In a robot's spring counterbalance this part keeps a steel band and an end plate apart and encloses the springs between them. The facing surfaces are 334 mm apart, and each has a ring groove 3 mm deep, 277 mm inside and 301 mm outside, to locate the part; four M12 tie rods, on a circle of 333 mm, clamp the stack with up to 150 kN in all. The outermost spring is 264 mm across and moves as it is squeezed. The robot works indoors in foam dust, and 300 counterbalances are built a year.

The load is plain compression, so a plain tube does the job. At 300 mm outside it centres itself in the grooves with 0.5 mm of play all round. Its length is 334 + 3 + 3 = 340 mm, so it bears on the floors of both grooves.

The wall is 4 mm. That is a section of 3,720 mm², and 150 kN give 40 MPa, well within S235. The bore of 292 mm leaves 14 mm all round the outer spring, which may bow a little as it is squeezed.

The tube is sawn from welded stock. Ordinary welded tube may be 1% off its diameter, here 3 mm, and might not enter the 301 mm grooves, so the stock is ordered with its outside held to 300 ± 0.5 mm, weld included. The two cuts must be square, since they set the end plate true to the band; nothing else needs machining. Powder coating protects the outside.

The part in FreeCAD (millimetres):

```python
"""Balancer front tube."""

import FreeCAD as App
import Part
from FreeCAD import Vector

d = 300
wall = 4
front = 359
band = 50
groove = 3
long = front - band / 2 + 2 * groove

tube = Part.makeCylinder(d / 2, long)
bore = Part.makeCylinder(d / 2 - wall, long + 2, Vector(0, 0, -1))

result = tube.cut(bore)
Part.show(result)
```
